- Keeps two ball bearings apart inside a belt roller.
- The bearings are 15 × 24 × 5 mm. They sit flush with the ends of a 21 mm wide roller, on a fixed axle of 14.99 mm.
- The outer rings turn with the roller; the inner rings stand still. The inner rings are about 17.9 mm across on the outside.
- Any endwise push on the upper inner ring must reach the lower one without loading the balls.
- The piece goes in after the first bearing and before the second. It carries no belt load.
- Temperature 5 to 90 °C.
- Required: 900 a year.

With both bearings flush, their inner rings stand 21 − 2 × 5 = 11 mm apart, so that is the length. It is faced to size, because an error here would load the balls sideways.

The outside is 17 mm. That stays within the 17.9 mm inner rings, so the spacer can't rub on a seal or a turning ring. The 15.2 mm bore slips over the axle with about 0.1 mm a side and leaves a 0.9 mm wall.

The endwise load is small and nothing turns against the spacer, so aluminium does. It is turned from 6061 bar and left bare. Chamfers of 0.1 mm on the outer edges keep most of the narrow end faces for contact.

CAD program (CadQuery, mm):

```python
"""Bearing spacer. Stands between the inner rings of a roller's two bearings."""

import cadquery as cq

END_PLAY = 0.1
BEARING = (15, 24, 5)
WHEEL_W = 21
SHOULDER_D = 17
SPACER_BORE = 15.2

outer = SHOULDER_D
inner = SPACER_BORE
length = WHEEL_W - 2 * BEARING[2]
lead = END_PLAY

tube = (
    cq.Workplane("XY")
    .circle(outer / 2)
    .extrude(length)
    .edges("%CIRCLE")
    .chamfer(lead)
    .faces(">Z")
    .workplane()
    .hole(inner)
)

result = tube
```
